- Carries ankle torque into the right foot, inside the wearer's own shoe; 100 a year.
- Datum: ankle axis at the leg upright's centre; x toward the toes, y toward the wearer, z up. Millimetres.
- Torque arm outside the foot: its face is at y 22. M5 screws at (x, z) = (23.3, −34.5), (6.6, −37.4) and (−10.1, −40.4). Round the outer two, registers 7.95 across stand 2 mm proud; they carry the torque, up to about 1 kN each.
- Foot: stands at z −96, heel at x −52, crease of the toes at x 150. The foot's bed reaches from y 27 to 118 at the ball and from 33 to 95 at the heel.
- Shoe inside: 250 long; 95 wide at the ball, 75 at the heel.
- A 3 mm insole is glued on top.
- Load: 30 N m, as 230 N under the ball 130 mm ahead of the axis. Sweat. Mass matters, as it is swung.

The plate is an angle: a sole under the foot and a tab up its outer side. The load is far inward of the tab and bends their corner, so that corner must be thick and well rounded. Bending 7075-T6 sheet so tightly would crack it, and a laminate would need its own mould. I saw it from an extruded angle with a 7 mm inside radius, and mill it.

Sole and tab are 4 mm thick. Underneath, two pockets leave a 1.3 mm skin between thick edges and a cross ridge. The tab runs out forward in a long low ridge that stiffens the sole.

From x 96 the underside rises to a 1 mm front edge at x 150, where the toes begin to bend. I estimate that the toe end gives 6 to 9 mm at full load, to be tested.

Bored seats, 8 mm across and 2.2 deep, take the registers, so the 5.5 mm screw holes carry no torque. Below z −85 the tab leans in under the heel to suit the shoe. Black paint keeps sweat off.

CAD program (CadQuery, mm):

```python
"""Right footplate. Drawn as the left one, with its toes toward -x, and mirrored at the end."""

import math
import cadquery as cq

TOES_UP, TOES_DOWN = 30, 50  # 80 degrees between the stops
MIDWAY = math.radians((TOES_DOWN - TOES_UP) / 2)
CLEAR = {2: 2.4, 3: 3.4, 4: 4.5, 5: 5.5}
LEAD_IN = 0.3
TRANSDUCER_Y = 12
TRANSDUCER_T = 10
FOOT_BOLTS = [(x, -38) for x in (-17, 0, 17)]
REGISTER_D = 8
REGISTER_H = 2
SOLE_Z = -103
SOLE_T = 4
TAB_T = 4
TAB_Y, SOLE_TOP = TRANSDUCER_Y + TRANSDUCER_T, SOLE_Z + SOLE_T
CREASE_Z, FACET_IN, ROOT_FILLET, HEEL_FILLET = -85, 5, 7, 5  # below its crease the tab leans in under the heel; radii inside and outside
TAB = [(42, SOLE_TOP), (32, SOLE_TOP + 4, 10), (25, -35, 7), (-32, -25, 7), (-38, SOLE_TOP + 11, 20), (-106, SOLE_TOP)]
FRONT_X = -150
HEEL_X = 52
BALL_Y = (27, 118)
HEEL_Y = (33, 95)
TAPER_X, FRONT_T, SKIN_T = -96, 1, 1.3  # its underside rises from there to a thin front edge
INNER_EDGE = [(HEEL_X, HEEL_Y[1] - 1, 28), (-10, HEEL_Y[1] + 1, 150), (-55, 106, 150), (-115, BALL_Y[1], 100)]
PLATE = [(FRONT_X, BALL_Y[0], 14), (-104, BALL_Y[0], 100), (-60, TAB_Y - 1, 0), (34, TAB_Y - 1, 0), (HEEL_X, HEEL_Y[0] + 10, 28), *INNER_EDGE, (FRONT_X, BALL_Y[1], 14)]
SOLE_POCKETS = [[(-130, 74, 12), (-130, 115, 6), (-113, 115, 40), (-55, 103, 60), (-10, 93, 60), (8, 92, 6), (8, 42, 8), (-14, 42, 14), (-50, 61, 30), (-100, 61, 40)],
                [(12, 38, 8), (12, 91.5, 6), (49, 90.5, 24), (49, 46, 20), (42, 38, 6)]]  # between the ridges underneath
BACK = (0, 1, 0)


def at_y(y):
    """Workplane with x across and z up; a positive extrusion goes toward -y."""
    return cq.Workplane("XZ", origin=(0, y, 0))


def rounded(workplane, corners):
    """The closed outline through corners (x, y) or (x, y, radius), drawn on the workplane."""
    points, arcs = [cq.Vector(c[0], c[1]) for c in corners], []
    for k, corner in enumerate(corners):
        here, radius = points[k], corner[2] if len(corner) > 2 else 0
        if not radius:
            arcs.append((here,))
            continue
        a, b = (points[k - 1] - here).normalized(), (points[(k + 1) % len(points)] - here).normalized()
        half = a.getAngle(b) / 2
        reach = radius / math.tan(half)
        arcs.append((here + a * reach, here + (a + b).normalized() * (radius / math.sin(half) - radius), here + b * reach))
    start = arcs[0][-1]
    outline = workplane.moveTo(start.x, start.y)
    for arc in arcs[1:] + arcs[:1]:
        outline = outline.lineTo(arc[0].x, arc[0].y)
        if len(arc) == 3:
            outline = outline.threePointArc(arc[1], arc[2])
    return outline.close()


TAB_HOLES = [(x * math.cos(MIDWAY) + z * math.sin(MIDWAY), z * math.cos(MIDWAY) - x * math.sin(MIDWAY)) for x, z in FOOT_BOLTS]


def plate_section():
    """Sole and tab across the foot, as corners (y, z, radius)."""
    top = max(z for x, z, *r in TAB)
    return [(TAB_Y, top, 0), (TAB_Y, CREASE_Z, 0), (TAB_Y + FACET_IN, SOLE_Z, HEEL_FILLET), (BALL_Y[1], SOLE_Z, 0),
            (BALL_Y[1], SOLE_TOP, 0), (TAB_Y + TAB_T + FACET_IN, SOLE_TOP, ROOT_FILLET), (TAB_Y + TAB_T, SOLE_TOP + CREASE_Z - SOLE_Z, 20), (TAB_Y + TAB_T, top, 0)]


SIDE_VIEW = [(FRONT_X, SOLE_TOP - FRONT_T), (TAPER_X, SOLE_Z), (HEEL_X, SOLE_Z), (HEEL_X, SOLE_TOP), *TAB, (FRONT_X, SOLE_TOP)]

part = (
    rounded(at_y(TAB_Y), SIDE_VIEW).extrude(TAB_Y - BALL_Y[1] - 1)
    .intersect(rounded(cq.Workplane("YZ"), plate_section()).extrude(-FRONT_X, both=True))
    .intersect(rounded(cq.Workplane("XY"), PLATE).extrude(SOLE_Z))
)

for corners in SOLE_POCKETS:
    part = part.cut(rounded(cq.Workplane("XY", origin=(0, 0, SOLE_Z)), corners).extrude(SOLE_T - SKIN_T))

part = part.cut(at_y(TAB_Y).pushPoints(TAB_HOLES).circle(CLEAR[5] / 2).extrude(-TAB_T))
part = part.cut(at_y(TAB_Y).pushPoints(TAB_HOLES[::2]).circle(REGISTER_D / 2).extrude(-(REGISTER_H + 0.2)))
for x, z in TAB_HOLES[::2]:
    lead_in = cq.Solid.makeCone(REGISTER_D / 2 + LEAD_IN, REGISTER_D / 2, LEAD_IN, cq.Vector(x, TAB_Y, z), cq.Vector(*BACK))
    part = part.cut(cq.Workplane(obj=lead_in))

result = part.mirror("YZ")
```
